We need the insulator that holds a delivery robot's two charging contacts under its end. It goes against a steel bracket's face, 172 × 58 mm with one long edge rounded, that looks at the floor. Datum: the middle of that face, x along the 172.

The bracket has M4 threads at x = ±76 and a window of 124 × 24 in its middle for the terminals. The contacts are copper strips, 56 × 24 × 4 with 4 mm corners, centred at x = ±34. Their outer faces must lie 13 mm below the bracket. Each is clamped by two brass posts, 8 mm in diameter with 12 mm heads on the bracket side, at x = ±18 and ±50. The posts measure 9.2 mm from strip to head.

The circuit is 29 V, 20 A. The dock's contacts push up with 20 N each. Expect mop water and floor dirt. 150 a year.

The block has to keep two live strips apart and off the steel, and stay sound when wet. Acetal insulates, takes up little water and mills cleanly. But it melts near 170 °C and goes on burning once lit, and a dirty contact of 0.05 ohm makes 20 W at 20 A, which can heat a strip that far. So the block is glass-polyester sheet GPO-3, rated UL 94 V-0. It insulates and takes up little water too, but it doesn't melt, and it goes out by itself once the flame is gone. At 150 a year I mill it from 12 mm sheet in one set-up, with every pocket and countersink on the contact side. The glass soon blunts steel cutters, so they are carbide, and the dust is drawn off. Such sheet often comes some tenths too thick, so I first face it to 12 mm in the same set-up; otherwise a 3 mm pocket could leave more floor than the posts can span.

Each pocket is 57 × 25, which leaves 0.5 mm round the strip, and 3 mm deep. The 4 mm strip therefore stands 1 mm proud and the dock touches copper, not plastic. 11 mm of sheet remains between the pockets.

The floor under each strip is 9 mm thick and the posts grip 9.2 mm. Strip and post so clamp metal to metal, and the joint doesn't depend on plastic that creeps. The post holes are 8.2 mm. The two M4 fixing screws are countersunk, so nothing but the strips stands below the face.

CAD program (CadQuery, mm):

```python
"""Charging block, milled from glass-polyester sheet GPO-3, UL 94 V-0. Drawn with the contact side up."""

import cadquery as cq

FUNNEL_HALF = 86
FUNNEL_DEEP = 58
BLOCK_T, BLOCK_SCREWS = 12, [(-76, 0), (76, 0)]
STRIP_X, STRIP_L, STRIP_W, STRIP_T, STRIP_SCREW_STEP = 34, 56, 24, 4, 16
TERMINAL_D = 8
CLEAR = {3: 3.4, 4: 4.5, 5: 5.5, 6: 6.6, 8: 9}

STRIP_SCREWS = [(s * STRIP_X + step, 0) for s in (-1, 1) for step in (-STRIP_SCREW_STEP, STRIP_SCREW_STEP)]

pockets = (
    cq.Workplane("XY", origin=(0, 0, BLOCK_T - STRIP_T + 1))
    .pushPoints([(-STRIP_X, 0), (STRIP_X, 0)])
    .rect(STRIP_L + 1, STRIP_W + 1)
    .extrude(STRIP_T - 1)
    .edges("|Z")
    .fillet(4.5)
)

# Seats for ISO 10642 heads in the top face
insulator = (
    cq.Workplane("XY")
    .rect(2 * FUNNEL_HALF, FUNNEL_DEEP)
    .extrude(BLOCK_T)
    .edges("|Z")
    .fillet(8)
    .cut(pockets)
    .faces(">Z")
    .workplane(origin=(0, 0, BLOCK_T))
    .pushPoints(STRIP_SCREWS)
    .hole(TERMINAL_D + 0.2)
    .faces(">Z")
    .workplane(origin=(0, 0, BLOCK_T))
    .pushPoints(BLOCK_SCREWS)
    .cskHole(CLEAR[4], 2 * 1.12 * 4, 90)
)

result = insulator
```
